- One of two supports on which a drone's spray tank rests, so that its contents can be weighed.
- Datum: the front load cell's centre, y aft, top face level.
- Two load cells carry it, at y = 0 and 153 mm. Each has a level button 26 mm across with an M5 thread in its centre.
- The tank's flat shoulder lies on top, and nothing may stand up into it.
- A 16 mm stud under the shoulder comes down at y = 83 mm. It must pass freely, or the weight reads wrong. A 3.2 mm R-clip through the stud, under the bar, holds the tank down. The clip begins 8.9 mm below the shoulder, so the bar must be thinner than that.
- Load: 270 N with a full tank at rest, and 530 N at full thrust, at worst near the middle.
- Splashed with pesticide and fertiliser.
- Two per craft, 800 a year.

Nothing here needs more than a flat bar, so I saw it from 6061-T6, 30 x 8 mm and 230 mm long. It runs on 56 mm ahead of the front cell and 21 mm behind the rear one, to give the shoulder a longer seat.

The stud's hole is 17 mm, which leaves 0.5 mm all round, with a slight countersink to lead the stud in. It is also the weakest section, and it sits almost at mid-span. With 530 N there the moment is about 20 N m, and on the 13 x 8 mm that remain the stress is about 145 MPa. The alloy yields above 240.

The M5 screws into the cells are countersunk, so the tank lies on a clear face. The bar is left bare, so how it stands up to the liquids is to be tested.

CAD program (build123d, mm):

```python
"""Weighing bar. The origin lies on its underside, 129 mm aft of the front load cell's centre."""

import math
from collections import namedtuple
from build123d import *

PORT = 1
BEAM_H = 60
BEAM_X, BEAM_Z, BEAM_RISE = 170, 522, 6  # side beams: centre line at y = 0, degrees up toward the nose
SHOULDER_Z = 604
CELL_AT = -135
CELL_RISER = 16
BAR_Y, BAR_W, BAR_T = (-185, 45), 30, 8  # the weighing bars, on which the tank's shoulders lie
STUD_Y = -46
STUD_HOLE = 17
COARSE = {3: 0.5, 4: 0.7, 5: 0.8, 6: 1, 8: 1.25}  # ISO metric pitches
CLEAR = {3: 3.4, 4: 4.5, 5: 5.5, 6: 6.6, 8: 9}
SUNK = {4: 9, 5: 11.2, 6: 13.4}  # countersinks for ISO 10642
Z = Vector(0, 0, 1)
CUT = Mode.SUBTRACT


def cos(a): return math.cos(math.radians(a))


def tan(a): return math.tan(math.radians(a))


def toward(at, way, x=None):
    """A place whose z axis points that way."""
    return Location(Plane(at, x_dir=x, z_dir=way))


def spot(place, *point):
    return (place * Pos(*point)).position


def heading(place, way):
    return spot(place, *way) - place.position


Bore = namedtuple("Bore", "at along d depth kind sink", defaults=("drill", 0))


def drill(bores):
    """Cuts these holes in the part that is being built."""
    cutters = []
    for at, along, d, depth, kind, sink in bores:
        r, rim = d / 2, max(d, sink) / 2
        line = [(0, -0.5), (rim, -0.5), *([(rim, 0), (r, rim - r)] if sink else []), (r, depth)]
        if kind == "blind":
            core, deep = r - COARSE[d] / 2, depth + 3 * COARSE[d]
            line += [(core, depth), (core, deep), (0, deep + core / tan(59))]
        else:
            line += [(0, depth + (kind == "point") * r / tan(59))]
        section = Face(Wire.make_polygon([(u, 0, v) for u, v in line]))
        cutters.append(Solid.revolve(section, 360, Axis.Z).moved(toward(at, along)))
    add(cutters, mode=CUT)


def slab(x, y, z, mode=Mode.ADD):
    """A block between two values of each axis."""
    with Locations((sum(x) / 2, sum(y) / 2, sum(z) / 2)):
        Box(abs(x[1] - x[0]), abs(y[1] - y[0]), abs(z[1] - z[0]), mode=mode)


def beam_place(side, y=0):
    """On a side beam's centre line, y along it."""
    return Pos(side * BEAM_X, y, BEAM_Z - y * tan(BEAM_RISE)) * Rot(-BEAM_RISE, 0, 0)


def cell_places(side):
    """The feet of the two load cells on a beam; the rear one stands on a riser, so that both buttons are level."""
    top = beam_place(side) * Pos(0, CELL_AT, BEAM_H / 2)
    return [top, top * Pos(0, CELL_RISER / tan(BEAM_RISE), CELL_RISER)]


def under(seats, d, depth, kind="drill", down=0, sink=0):
    """The holes beneath these seats."""
    return [Bore(spot(seat, 0, 0, -down), heading(seat, -Z), d, depth, kind, sink) for seat in seats]


CELL_BUTTON = 10
CELL_H = (SHOULDER_Z - BAR_T - CELL_BUTTON - cell_places(PORT)[0].position.Z) / cos(BEAM_RISE)
CELL_TOP = Pos(0, 0, CELL_H) * Rot(BEAM_RISE, 0, 0) * Pos(0, 0, CELL_BUTTON)  # the button's face is level
BAR_SEATS = [Pos(0, (cell * CELL_TOP).position.Y, BAR_T) for cell in cell_places(PORT)]
BAR_BORES = [*under(BAR_SEATS, CLEAR[5], BAR_T + 1, sink=SUNK[5]), Bore((0, STUD_Y, BAR_T), -Z, STUD_HOLE, BAR_T + 1, sink=STUD_HOLE + 1)]

with BuildPart() as bar:
    slab((-BAR_W / 2, BAR_W / 2), BAR_Y, (0, BAR_T))
    drill(BAR_BORES)

result = bar.part
```
